Two of these levers, facing each other, grip moulding sprues. Sizes run from the pivot axis; "in" means toward the centre line, 10.5 mm away.

- Pivot: fixed 4 mm hardened pin. The housing slot is 12.15 mm wide, starts 6 in, and has its floor 6.5 below.
- Drive: a flat piston face in a 20 mm bore, centred 18.5 below, moves from 0.8 in to 5 out. It pushes outward with 170 N, at most 220 N.
- Return spring: 7.8 mm outside, from a seat 9.9 in and 7.4 above; 19.3 mm long open, 17.2 shut, 65 N.
- Stops: open, an upright face 3.5 out, just below the slot floor. Overrun, a level ledge 12.3 above, from 6 in.
- Grip: 50 N at 42 above, on runners 3 to 10 mm thick that are pulled away from the pivot.
- Tips open to 22 mm from the centre line, at least 60 above.
- 5 million cycles; 1,600 a year.

A flat lever 12 mm thick fills the slot with 0.15 mm of play, less 0.035 mm for anodising, and can be milled from bar. The tail ends in an R6 nose, 18 mm below the pivot, that bears on the piston's face. At 170 N it gives 3.04 N·m when shut. The spring takes 0.52, which leaves 60 N at 42 mm.

The spring sits in a pocket with an 8.2 mm seat, widened to 9.2 mm so the bowed coils don't rub. That leaves 1.4 mm of wall on each side, only 0.8 mm to the pivot hole and behind the seat's upper rim, and 0.9 mm to the 8 mm lightening hole above. These thin walls are the weak spot, and are why I choose 7075-T6. Hard anodising protects the teeth; the 4.04 mm pivot hole is masked.

Sixteen teeth, 3.5 mm apart and 2 mm deep, have square flanks toward the pivot, so a pulled runner hooks on them. A 1.5 mm pad on the heel meets the ledge. Behind it the heel rises clear and blends in with R3.5. Three holes take out weight.

The model, in CadQuery:

```python
"""Jaw."""

import cadquery as cq
from math import asin, atan2, cos, degrees, hypot, radians, sin, sqrt, tan

SHANK_L = 24
THREAD_L = 10
BLOCK_Z = THREAD_L + SHANK_L
SHOULDER_Z = BLOCK_Z + 37.3
TOP_Z = SHOULDER_Z + 15
EDGE, MOUTH = 0.3, 0.2  # chamfers: outer edges and lead-ins; rims of pockets and plain holes
BORE_D, BORE_Z = 20, BLOCK_Z + 18
ROOF_X = 14  # the jaw slot cuts the cylinder open from here out
JAW_T = 12
SLOT_W = JAW_T + 0.15  # anodising takes 0.035 of the play
WEB_Z = TOP_Z - 3.5
PIVOT_X, PIVOT_Z = 10.5, BLOCK_Z + 36.5  # from the centre line and the housing's lower end; the jaw itself is drawn from its pivot
PIVOT_HOLE_D = 4.04  # running fit on the bought dowel
TEETH, TOOTH_PITCH, TOOTH_ANGLE = 16, 3.5, 60
CREST_X = -10  # the tooth lines shut nearly parallel, so that every gullet pinches a 3 mm runner
FIRST_TOOTH_Z = 14
ROOT_X = CREST_X + TOOTH_PITCH / tan(radians(TOOTH_ANGLE))
TOOTH_Z = [FIRST_TOOTH_Z + k * TOOTH_PITCH for k in range(TEETH)]
TIP_X, TIP_Z = -6.2, TOOTH_Z[-1] + TOOTH_PITCH
BACK_X, BACK_R = 10.6, 40
TAIL_X, TAIL_Z = 11.4, -20.5
JAW_CHAMFER = 0.5
LIGHTENING = [(8, -0.7, 17), (6, -2.7, 29), (4, -4, 40)]  # diameter, x, z
JAW_HOLES = [(PIVOT_HOLE_D, 0, 0, EDGE), *[(*hole, MOUTH) for hole in LIGHTENING]]
HUB_R, HUB_X, NECK_X, INSIDE_R = 4, -4.3, -2.5, 2.1
PAD_X = -8.5  # the heel's stop pad runs from the tooth line to here, and lands on the middle of the housing's ledge
THROAT_RISE, THROAT_R = 1.5, 3.5  # behind the pad the heel rises clear of the ledge's corner and blends into the neck
NOSE_R, NOSE_X, NOSE_Z, NOSE_RUNOUT = 6, 10.5, -18, 18  # the arc that bears on the piston, and the angle where it ends
SPRING_ARM = 7.4
SEAT_D = 8.2
JAW_SEAT_X = 19
SEAT_LEAN = 8.5  # both seats are in line at this lean, midway from open to a usual grip
POCKET_D, JAW_SEAT_H = 9.2, 2  # above its seat the jaw's pocket widens, clear of the bowed coils
OPENING = 44  # the rated opening between the tips, where the vented gripper rests
OVERRUN = 1.5  # how far a jaw's last tooth can float past the axis


def lean_for(gap, x=CREST_X, z=TOOTH_Z[-1]):
    """The tooth line's lean from upright that leaves this gap between the last teeth, or between another point of each jaw."""
    return degrees(asin((gap / 2 - PIVOT_X) / hypot(x, z)) - atan2(x, z))


LEAN_OPEN, LEAN_STOP = lean_for(OPENING, ROOT_X, TIP_Z), lean_for(-2 * OVERRUN)


def in_jaw(x, z, lean):
    """The point of the right jaw that lies at this place at that lean."""
    a = radians(lean)
    return (x - PIVOT_X) * cos(a) - (z - PIVOT_Z) * sin(a), (x - PIVOT_X) * sin(a) + (z - PIVOT_Z) * cos(a)


def jaw_corners():
    """The jaw's outline without its teeth, from the heel round the tail to the tip: x, z, radius."""
    def level(x, height, lean):
        return x, (height - PIVOT_Z + x * sin(radians(lean))) / cos(radians(lean))

    def round_nose(angle, distance):
        return NOSE_X - distance * cos(angle), NOSE_Z - distance * sin(angle)

    crook = in_jaw(ROOF_X, PIVOT_Z - HUB_R, LEAN_OPEN)
    knee = in_jaw(ROOF_X, BORE_Z + sqrt(BORE_D**2 - SLOT_W**2) / 2, LEAN_OPEN)
    to_knee = knee[0] - NOSE_X, knee[1] - NOSE_Z
    start, end = -atan2(*to_knee) - asin(NOSE_R / hypot(*to_knee)), radians(NOSE_RUNOUT)
    nose = round_nose((start + end) / 2, NOSE_R / cos((end - start) / 2))
    return [(*level(CREST_X, WEB_Z, LEAN_STOP), 0), (*level(PAD_X, WEB_Z, LEAN_STOP), 0),
            (*level(NECK_X, WEB_Z + THROAT_RISE, LEAN_STOP), THROAT_R),
            (*level(HUB_X, PIVOT_Z - HUB_R, LEAN_OPEN), HUB_R), (*crook, INSIDE_R), (*knee, INSIDE_R), (*nose, NOSE_R),
            (nose[0] + (nose[1] - TAIL_Z) * tan(end), TAIL_Z, 0), (TAIL_X, TAIL_Z, 0),
            (BACK_X, 0, BACK_R), (TIP_X, TIP_Z, 0), (ROOT_X, TIP_Z, 0), (CREST_X, TOOTH_Z[-1], 0)]


# Lever, chamfered all round but for the tooth line
corners = jaw_corners()
outline = cq.Sketch().polygon([(x, z) for x, z, _ in corners + corners[:1]])
for x, z, radius in corners:
    if radius:
        outline = outline.reset().vertices(cq.selectors.NearestToPointSelector((x, z, 0))).fillet(radius)
outline = outline.reset()

jaw = (
    cq.Workplane("XZ", origin=(0, JAW_T / 2, 0))
    .placeSketch(outline)
    .extrude(JAW_T)
    .faces("|Y")
    .edges()
    .filter(lambda e: e.Center().x > CREST_X + JAW_CHAMFER)
    .chamfer(JAW_CHAMFER)
)

# Saw teeth, their square flanks toward the body
for z in TOOTH_Z[1:]:
    gullet = (
        cq.Workplane("XZ", origin=(ROOT_X, JAW_T, z))
        .polyline([(0, 0), (CREST_X - ROOT_X, 0), (CREST_X - ROOT_X, -TOOTH_PITCH)])
        .close()
        .extrude(2 * JAW_T)
    )
    jaw = jaw.cut(gullet)

# Lightening holes and pivot hole
for d, x, z, mouth in JAW_HOLES:
    for side in (1, -1):
        face = cq.Plane((x, -side * JAW_T / 2, z), (1, 0, 0), (0, -side, 0))
        jaw = jaw.copyWorkplane(cq.Workplane(face)).cskHole(d, d + 2 * mouth, 90)

# Spring pocket, with a lead-in to the seat at its floor
floor = cq.Plane(
    cq.Location((0, 0, 0), (0, 1, 0), -SEAT_LEAN) * cq.Location((JAW_SEAT_X - PIVOT_X, 0, SPRING_ARM))
)
pocket = (
    cq.Workplane(floor)
    .polyline([(0, 0), (0, SEAT_D / 2), (-JAW_SEAT_H, SEAT_D / 2),
               (-JAW_SEAT_H - (POCKET_D - SEAT_D) / 2, POCKET_D / 2),
               (-JAW_SEAT_X, POCKET_D / 2), (-JAW_SEAT_X, 0)])
    .close()
    .revolve(360, (0, 0, 0), (1, 0, 0))
)

result = jaw.cut(pocket)
```
